Two hardened levers of a hand wrench swing about 20 degrees on this pivot, which must hold them together for good without pinching. From the back face, the first lever is 4 mm thick with an 8 mm hole, flared at 90 degrees to 11 mm at the back, and the pivot stays fixed in it; the second turns on the pivot between 4 and 6 mm, with a 10 mm hole and a 13.4 mm round seat above it, sunk 1 mm below the front face at 7 mm. A spoke passes over the joint with its underside at 9 mm, the worst load across the pivot is 2,300 N, oil is occasional, and 4,000 are needed a year.

To fix one lever and free the other, I use a shouldered rivet. The 9.9 mm shoulder stands on the first lever and is 2.15 mm long, while the turning lever is 2 mm thick there. Setting the rivet therefore leaves 0.15 mm of end play.

The stem is 8 mm, and the load shears it at 2,300 / 50 = 46 MPa, with bending on top. Its end is spun into the 11 mm flare and left 0.7 mm proud as a low crown, so that spare metal has somewhere to go when a lever is a little thin.

The head is 13 mm across and 2 mm high. Its top comes to 8.15 mm, which clears the spoke by 0.85 mm.

C10C is soft enough to spin without cracking. At 4,000 a year I turn it from bar, since heading tools would not pay. A 0.2 mm chamfer leads the shoulder into its hole.

The model, in FreeCAD:

```python
"""Rivet. Shouldered, as set: the stem is spun into the first lever's countersink, and the second lever turns on the shoulder."""

import math

import FreeCAD as App
import Part
from FreeCAD import Vector

THICK = 7
LAP_Z = 4  # where the levers meet: the first lies below, the turning one above
RIVET_HEAD_D = 13
RIVET_HEAD_H = 2  # nearly half sunk in the turning lever
RIVET_HEAD_R = 0.6
HEAD_SINK = 1  # milled seat for the head
PIVOT_D = 10
SHOULDER_D = PIVOT_D - 0.1  # runs free after the lever's quench and the rivet's setting
LEAD_IN = 0.2
STEM_D = 8
SINK_D = 11  # countersink in the back
SET_CROWN = 0.7  # the spun head fills the countersink and stands proud: the crown takes up the forging's scatter
PLAY = 0.15  # end play between the head and its seat
UNDER_HEAD = THICK - HEAD_SINK + PLAY

top = UNDER_HEAD + RIVET_HEAD_H
crown_r = ((SINK_D / 2) ** 2 + SET_CROWN**2) / (2 * SET_CROWN)
half_angle = math.asin(SINK_D / 2 / crown_r) / 2
crown_mid = Vector(crown_r * math.sin(half_angle), 0, crown_r * (1 - math.cos(half_angle)) - SET_CROWN)
round_mid = Vector(
    RIVET_HEAD_D / 2 - RIVET_HEAD_R * (1 - math.sqrt(0.5)),
    0,
    top - RIVET_HEAD_R * (1 - math.sqrt(0.5)),
)

crown = Part.Arc(Vector(0, 0, -SET_CROWN), crown_mid, Vector(SINK_D / 2, 0, 0)).toShape()
side = Part.makePolygon([
    Vector(SINK_D / 2, 0, 0),
    Vector(STEM_D / 2, 0, (SINK_D - STEM_D) / 2),
    Vector(STEM_D / 2, 0, LAP_Z),
    Vector(SHOULDER_D / 2 - LEAD_IN, 0, LAP_Z),
    Vector(SHOULDER_D / 2, 0, LAP_Z + LEAD_IN),
    Vector(SHOULDER_D / 2, 0, UNDER_HEAD),
    Vector(RIVET_HEAD_D / 2, 0, UNDER_HEAD),
    Vector(RIVET_HEAD_D / 2, 0, top - RIVET_HEAD_R),
])
head_round = Part.Arc(
    Vector(RIVET_HEAD_D / 2, 0, top - RIVET_HEAD_R),
    round_mid,
    Vector(RIVET_HEAD_D / 2 - RIVET_HEAD_R, 0, top),
).toShape()
closing = Part.makePolygon([
    Vector(RIVET_HEAD_D / 2 - RIVET_HEAD_R, 0, top),
    Vector(0, 0, top),
    Vector(0, 0, -SET_CROWN),
])

profile = Part.Face(Part.Wire([crown] + side.Edges + [head_round] + closing.Edges))
result = profile.revolve(Vector(0, 0, 0), Vector(0, 0, 1), 360)
Part.show(result)
```
